A wire stripper needs a fixed lower knife on the right half of its head. Measure x outward from the centre line, y up from the main pivot, and z forward from the zinc casting that carries the knife. The casting offers a spigot 3.4 mm across and 1.2 mm high at (2.9, 49.5), and M2 threads there and at (7.3, 44.3) for M2×16 screws, which need 4 mm of thread. A swinging knife, 14 mm deep, comes down to (1.25, 53). The opposite half's steel begins at x = −0.15 and mustn't touch. A sliding stop passes above a line from (8.3, 51.3) to (10.4, 50.2). The wire pulls with 150 N toward the centre line at z = 8.3, and the bite presses down with 55 N. The tool needs one, so 200,000 a year.

The edge must be hard and the body cheap, so this is a block of sintered steel, pressed with one outline and hardened to 54 HRC. Only the knife is ground afterwards.

It is 14 mm high, to meet the whole upper knife. Counterbores 2 mm deep sink the screw heads and leave at least 4 mm of each M2×16 screw in the casting. The counterbore by the inner edge leaves a wall of only 0.65 mm, so the holes are cut after sintering and not pressed.

A 3.5 mm seat, 1.5 mm deep, drops over the spigot, which takes the 150 N; the screws hold the block down and keep it from turning. The inner face stands at x = 0.15, so 0.3 mm stays open to the other half.

The knife rises 0.7 mm above the top. Its outer face is steep, so the cut insulation can't ride over it. The outer top corner is sloped off to let the stop pass.

The model, in CadQuery:

```python
"""Right block."""

import cadquery as cq

HEAD_H = 14
BLOCK_X = 0.15
BLOCK = [(BLOCK_X, 40.9, 0.6), (10.1, 40.9, 1.2), (10.1, 49.9, 1), (5.7, 52.3, 2)]
SPIGOT, TONGUE_PEG = (2.9, 49.5), (7.3, 44.3)
BLOCK_SCREWS = [SPIGOT, TONGUE_PEG]
SCREW_HOLE_D = 2.2
COUNTERBORE_D = 4.2
COUNTERBORE_H = 2
SPIGOT_D = 3.5
SPIGOT_SEAT = 1.5
LOWER_EDGE, LOWER_HEEL, LOWER_ROOT = (1.25, 53), (BLOCK_X, 51.3), (1.4, 52.3)

bite = [(*LOWER_ROOT, 0.2), (*LOWER_EDGE, 0), (*LOWER_HEEL, 0)]
corners = BLOCK + bite

part = cq.Workplane("XY").polyline([c[:2] for c in corners]).close().extrude(HEAD_H)
for x, y, radius in corners:
    if radius:
        corner = cq.selectors.NearestToPointSelector((x, y, HEAD_H / 2))
        part = part.edges("|Z").edges(corner).fillet(radius)

part = (
    part.faces(">Z")
    .workplane(origin=(0, 0, HEAD_H))
    .pushPoints(BLOCK_SCREWS)
    .cboreHole(SCREW_HOLE_D, COUNTERBORE_D, COUNTERBORE_H)
)
spigot_seat = cq.Workplane("XY").center(*SPIGOT).circle(SPIGOT_D / 2).extrude(SPIGOT_SEAT)

result = part.cut(spigot_seat)
```
